The saw's vertical ram is a box built on a 400 mm wide back plate, and it carries the cutting head below. Design its side wall; two are used, with 336 mm between them, 120 a year.

Heights count from the top of the foot plate, depths forward from the back plate's front face. The foot plate reaches 326 mm forward. A top plate, 148 mm deep, has its underside at 1120 mm. Between the sides sit two bulkheads, 136 mm deep, at 345 and 970 mm, and a cross tie that reaches 273 mm forward between 320 and 460 mm.

A moulded cover leaves 345 mm of depth at the foot, 315 at 480 mm up and 220 at the top. The lifting screw's peak of 15.4 kN enters at the upper bulkhead. The inside stays fairly dry.

Together with the back plate, the sides turn the ram into a deep channel, closed by foot, top plate and bulkheads. Depth matters most low down, where the head hangs. So the side is 315 mm deep at the foot, 285 mm at 480 mm up, and then tapers to the top plate's 148 mm. This follows the cover, with about 30 mm free in the lower half and more above.

At the upper bulkhead it is still 180 mm deep, so the whole 136 mm can be welded. At the tie it reaches past the tie's front face, which leaves an edge for the weld.

I cut it by laser from 12 mm S235. Half the screw's peak, 7.7 kN, over the narrowest 148 x 12 mm is 4 MPa, so strength is no concern. The thickness serves stiffness and the welds to much heavier plates. All edges are straight, and the piece needs no holes, so one blank fits left and right.

The part in CadQuery (millimetres):

```python
"""Ram side, drawn lying flat: y is the height above the foot plate, -x the depth forward from the back plate, and the thickness is centred on z = 0."""

import cadquery as cq

Z_RANGE = (-250, 185)
Z_OVERRUN = 25
Z_STROKE = (Z_RANGE[0] - Z_OVERRUN, Z_RANGE[1] + Z_OVERRUN)
Z_BUFFER = (30, 30)
RAM_SIDE_T = 12
RAM_LOW = 1410
BULKHEAD_L = 148
BULKHEAD_T = 20
NUT_Z = 2075
UPPER_BULKHEAD_Z = NUT_Z - Z_STROKE[0] + Z_BUFFER[1]
Z_SERVO_Z = UPPER_BULKHEAD_Z + 170

high = Z_SERVO_Z - BULKHEAD_T - RAM_LOW
side = (
    cq.Workplane("XY")
    .polyline([(0, 0), (0, high), (-BULKHEAD_L, high), (-285, 480), (-315, 0)])
    .close()
    .extrude(RAM_SIDE_T / 2, both=True)
)

result = side
```
